Eighty a year are wanted of a cross member that lies under a cargo drone's floor and anchors a lashing eye at its middle. It bears against the floor's flat underside and hangs from two 40 mm wide rails above the floor, centred 285 mm to each side of the eye, by one M6 bolt in the middle of each. The shanks of eye and bolts reach 38.5 mm below the floor's underside, and each takes a locknut 7 mm high. A lashing can pull the eye upward with 500 N.

With 7 mm kept for the nut, the shanks leave 31.5 mm for the beam's depth. I use most of it: 6061-T6 tube 20 mm wide and 30 mm high with 1.5 mm walls, sawn, drilled in a jig and anodised.

Over the 570 mm between bolts, 500 N at the middle gives 500 × 570 / 4 = 71 N m. With the eye's holes taken out, the section there has about 770 mm³, so the stress is about 93 MPa.

At 610 mm the ends finish level with the rails' outer edges. A tightened M6 would draw the thin walls together, so each of the three bolt places takes a sleeve. The lower wall has a 9.1 mm hole to let it in, and the upper wall a 6.6 mm hole that passes only the bolt.

CAD program (build123d, mm):

```python
"""End beam."""

from collections import namedtuple
from build123d import *

TUBE_WALL = 1.5
INNER_X = 285
BEAM_W, BEAM_H, BEAM_LENGTH, BEAM_Y = 20, 30, 610, (-320, 0, 320)  # beams under the floor
EYES = [(0, BEAM_Y[0]), (0, BEAM_Y[2]), (-230, 0), (230, 0)]  # cargo eyes, clear of a 600 x 400 box (ISO 3394)
CRUSH_D = {4: 7, 6: 9}
CRUSH_PLAY = 0.1
CLEAR = {3: 3.4, 4: 4.5, 5: 5.5, 6: 6.6, 8: 9}
PITCH = {3: 0.5, 4: 0.7, 5: 0.8, 6: 1, 8: 1.25}
Z = Vector(0, 0, 1)
STANDING = (Align.CENTER, Align.CENTER, Align.MIN)
Bore = namedtuple("Bore", "at along d depth tap blind ream", defaults=(False, False, False))


def clearance(at, along, thread, depth):
    return Bore(at, along, CLEAR[thread], depth)


def drill(holes):
    """Cuts holes into the part in hand; a blind thread's core hole runs on for three pitches."""
    for hole in holes:
        with Locations(Plane(hole.at, z_dir=hole.along)):
            Cylinder(hole.d / 2, hole.depth, align=STANDING, mode=Mode.SUBTRACT)
            if hole.blind and hole.tap:
                Cylinder((hole.d - PITCH[hole.d]) / 2, hole.depth + 3 * PITCH[hole.d], align=STANDING, mode=Mode.SUBTRACT)


def box_tube(length, width, height, holes):
    """A length of rectangular tube along x, about its middle."""
    with BuildPart() as part:
        with BuildSketch(Plane.YZ):
            RectangleRounded(width, height, TUBE_WALL)
            Rectangle(width - 2 * TUBE_WALL, height - 2 * TUBE_WALL, mode=Mode.SUBTRACT)
        extrude(amount=length / 2, both=True)
        drill(holes)
    return part.part


def sleeved(at, along, thread, across):
    """A bolt's way across a tube: its sleeve goes in by the near wall and stands on the far one."""
    return [Bore(at, along, CRUSH_D[thread] + CRUSH_PLAY, TUBE_WALL), clearance(Vector(at) + along * (across - TUBE_WALL), along, thread, TUBE_WALL)]


def beam(y):
    """A beam is drilled only where it has a bolt or an eye."""
    places = [-INNER_X, *(x for x, at in EYES if at == y), INNER_X]
    return BEAM_LENGTH, BEAM_W, BEAM_H, [hole for x in places for hole in sleeved((x, 0, -BEAM_H / 2), Z, 6, BEAM_H)]


result = box_tube(*beam(BEAM_Y[0]))
```
